A small limit switch is screwed flat to a metal carrier plate. The solder joints on its tags would touch the heads of the screws that hold the carrier, so something must lift the switch. Two per machine, 600 a year.

Datum: midway between the switch's two mounting holes, with y toward its lever.

- Switch: case 19.8 mm long, from y = -2.9 to 7.3. Mounting holes for M2 at x = ±4.75 mm.
- Tags leave the case at y = -2.9, heading away from the lever. Their near edge is 1.6 mm above the case's mounting face.
- Carrier screw heads: 5.7 mm diameter, 1.65 mm high, at x = ±4.2. As the carrier is adjusted, their middles lie between y = -8.2 and -5.8.
- Keep at least 2.5 mm of air between tags and heads.
- The M2 screws are 12 mm long, pass through the 6.4 mm case, and need at least 2.5 mm of thread in the carrier.
- The only load is the screws' clamping force.

Laid directly on the carrier, the tags would sit 0.05 mm lower than the screw heads. A 3 mm plate raises them to 4.6 mm, which leaves 2.95 mm of air for the solder joints. It also leaves 12 - 6.4 - 3 = 2.6 mm of screw in the carrier, so it cannot be much thicker.

The outline is 20 x 7 mm with 1 mm corners. Its lower edge stops at y = -2.4, because the heads can come up to y = -2.95. The upper edge at 4.6 gives the case a broad seat round both screws. Two 2.4 mm holes pass the M2 screws.

PA12 insulates, and printing needs no tool for such a small plate.

CAD program (FreeCAD, mm):

```python
"""Switch spacer."""

import FreeCAD as App
import Part
from FreeCAD import Vector

SIDES = (1, -1)  # toward +x, then -x
CLEAR = {2: 2.4, 3: 3.4, 4: 4.5, 5: 5.5, 6: 6.6, 8: 9}  # ISO 273 medium
SWITCH_PITCH = 9.5  # between the mounting holes
SWITCH_SPACER, SPACER_T = [(10, 4.6, 1), (-10, 4.6, 1), (-10, -2.4, 1), (10, -2.4, 1)], 3  # lifts the tags 2.95 clear of the carrier screws' heads, as room for the solder joints
SWITCH_HOLES = [(s * SWITCH_PITCH / 2, 0) for s in SIDES]


points = [Vector(x, y, 0) for x, y, _ in SWITCH_SPACER]
spacer = Part.Face(Part.makePolygon(points + points[:1])).extrude(Vector(0, 0, SPACER_T))
upright = [e for e in spacer.Edges if e.BoundBox.ZLength > SPACER_T / 2]
spacer = spacer.makeFillet(SWITCH_SPACER[0][2], upright)

for x, y in SWITCH_HOLES:
    spacer = spacer.cut(Part.makeCylinder(CLEAR[2] / 2, SPACER_T + 2, Vector(x, y, -1)))

result = spacer
Part.show(result)
```
